Needed: 900 small tip weights a year. Each sits on the end of a curling film strip in an evaporation engine, and its shift in or out turns the rotor.

- Mass 0.015 g, alike enough that sorting by weighing is quick.
- It holds a film 0.025 mm thick and 6 mm wide, whose last 1 mm is bare and straight. The film is threaded in by hand.
- From the start of that last 1 mm, a ring stands 3.7 mm further out. Keep 1 mm clear of it.
- It meets damp and dry air in turn, once a revolution.
- Visitors should be able to pick it out against clear parts.

The mass is tiny, so a light material helps. In steel, 0.015 g is a cube of 1.2 mm, which a 1 mm slit would nearly cut in two. In acrylic it is a block of 2.6 × 2 × 2.5 mm that tweezers can hold: about 12.4 mm³ after the slit, at 1.19 mg/mm³, gives 0.015 g.

The length of 2.6 mm leaves 1.1 mm to the ring. The blocks are laser-cut from blue 2.5 mm sheet, many at a time, and the colour makes them easy to follow.

The slit is one laser kerf wide, 0.15 mm, and 1 mm deep, so the film goes in to the bottom and every weight sits at the same distance. It is six times as wide as the film is thick and can't grip it, so a trace of glue in the slit holds the weight on. A vee mouth 0.75 mm wide leads the film in; without it, threading a 25 µm film into a 0.15 mm slot 900 times would be slow.

The part in FreeCAD (millimetres):

```python
"""Weight."""

import FreeCAD as App
import Part
from FreeCAD import Vector

KERF = 0.15
LEAD_IN = 0.3
TIP_L = 1
WEIGHT_L, WEIGHT_W, WEIGHT_T = 2.6, 2, 2.5  # 0.015 g, sorted by weighing


def slit_mouth():
    """The vee that leads the film into a slit."""
    r = LEAD_IN + KERF / 2
    corners = [Vector(r, 0, 0), Vector(0, r, 0), Vector(-r, 0, 0), Vector(0, -r, 0)]
    return Part.Face(Part.makePolygon(corners + corners[:1]))


mouth = slit_mouth().extrude(Vector(0, 0, WEIGHT_T))
slit = Part.makeBox(TIP_L, KERF, WEIGHT_T, Vector(0, -KERF / 2, 0))
weight = Part.makeBox(WEIGHT_L, WEIGHT_W, WEIGHT_T, Vector(0, -WEIGHT_W / 2, 0))
weight = weight.cut(slit).cut(mouth)

result = weight
Part.show(result)
```
